A slide table's inward stroke ends against an adjustable M10 x 1 bolt behind the body. The bracket carries this bolt below the body's edge, in line with the table. Datum: bolt axis at the body's rear face; x across, z toward the machine's mounting face at z 30.5.

- Body's rear face: x −4 to 53.5, z 6.5 to 30.5. M5 threads at (1, 12.5) and (27, 13), 9 mm deep.
- The table's end comes within 1 mm of the plane of that face.
- The end of the roller guide, x 17 to 37 and z −3.2 to 5.2, must stay reachable for service.
- The table's work face is at z −9.5; nothing may stand beyond it.
- A lock nut, 14 mm across flats, bears on the outer face.
- Knock: 1,100 N along the bolt, away from the body.
- One per unit, 3,000 a year.

An L keeps the guide's end open: an upper plate, 40 mm wide, lies on the body, and an arm 15 mm wide reaches down to the bolt. It is milled from 10 mm thick 6061-T6 and anodised.

The knock tries to peel the bracket off. It turns about its upper edge at z 29.5, so the two screws together hold 1,100 × 29.5 / 16.75 = 1,940 N, which suits M5. One screw sits almost above the bolt and takes most of it.

The weakest section runs through that screw's sunk hole. The moment there is 1,100 × 12.5 = 13.8 N m. Counting only the arm's width, the stress is about 125 MPa, about half the alloy's yield. A 3.5 mm radius fills the inner corner of the L.

The 10 mm thickness gives the bolt ten turns of thread, or about eight when it is backed off. The upper edge stays 1 mm below the mounting face, the lower one 2 mm inside the work face.

The model, in CadQuery:

```python
"""Rear bracket. Origin: where the adjuster's axis meets the face that lies on the body."""

import cadquery as cq

MOUTH = 0.2  # chamfer at plain holes
CLEARANCE = {3: 3.4, 4: 4.5, 5: 5.5}
THREAD_MOUTH = 0.4
CBORE_D, CBORE_DEPTH = 9, 5.5  # for M5 cap screws
BASE_CORNER = 0.8
BOLT_D = 10
REAR_Z0 = 2
BRACKET_Z1 = 39
REAR_W, REAR_T, REAR_ARM, REAR_FOOT_Z, REAR_CORNER, REAR_BLEND = 40, 10, 15, 17, 2, 3.5
REAR_BOLT_X, REAR_BOLT_Z = -27, 9.5
REAR_SCREWS = [(-26, 22), (0, 22.5)]


def rear_outline():
    arm, end = REAR_ARM / 2, REAR_W - REAR_ARM / 2
    tip, foot, base = (z - REAR_BOLT_Z for z in (REAR_Z0, REAR_FOOT_Z, BRACKET_Z1))
    return (
        cq.Workplane("XZ")
        .moveTo(-arm + REAR_CORNER, tip)
        .lineTo(arm - REAR_CORNER, tip)
        .lineTo(arm, tip + REAR_CORNER)
        .lineTo(arm, foot - REAR_BLEND)
        .tangentArcPoint((arm + REAR_BLEND, foot), relative=False)
        .lineTo(end, foot)
        .lineTo(end, base)
        .lineTo(-arm + BASE_CORNER, base)
        .lineTo(-arm, base - BASE_CORNER)
        .lineTo(-arm, tip + REAR_CORNER)
        .close()
    )


bracket = rear_outline().extrude(-REAR_T).faces("|Y").edges().chamfer(MOUTH)

# local x of the rear face is Z, local y is X
screws = [(z - REAR_BOLT_Z, x - REAR_BOLT_X) for x, z in REAR_SCREWS]
result = (
    bracket.copyWorkplane(cq.Workplane("ZX", origin=(0, REAR_T, 0)))
    .pushPoints([(0, 0)])
    .cskHole(BOLT_D, BOLT_D + 2 * THREAD_MOUTH, 90, depth=REAR_T)
    .pushPoints(screws)
    .cskHole(CBORE_D, CBORE_D + 2 * MOUTH, 90, depth=CBORE_DEPTH)
    .pushPoints(screws)
    .hole(CLEARANCE[5], REAR_T)
)
```
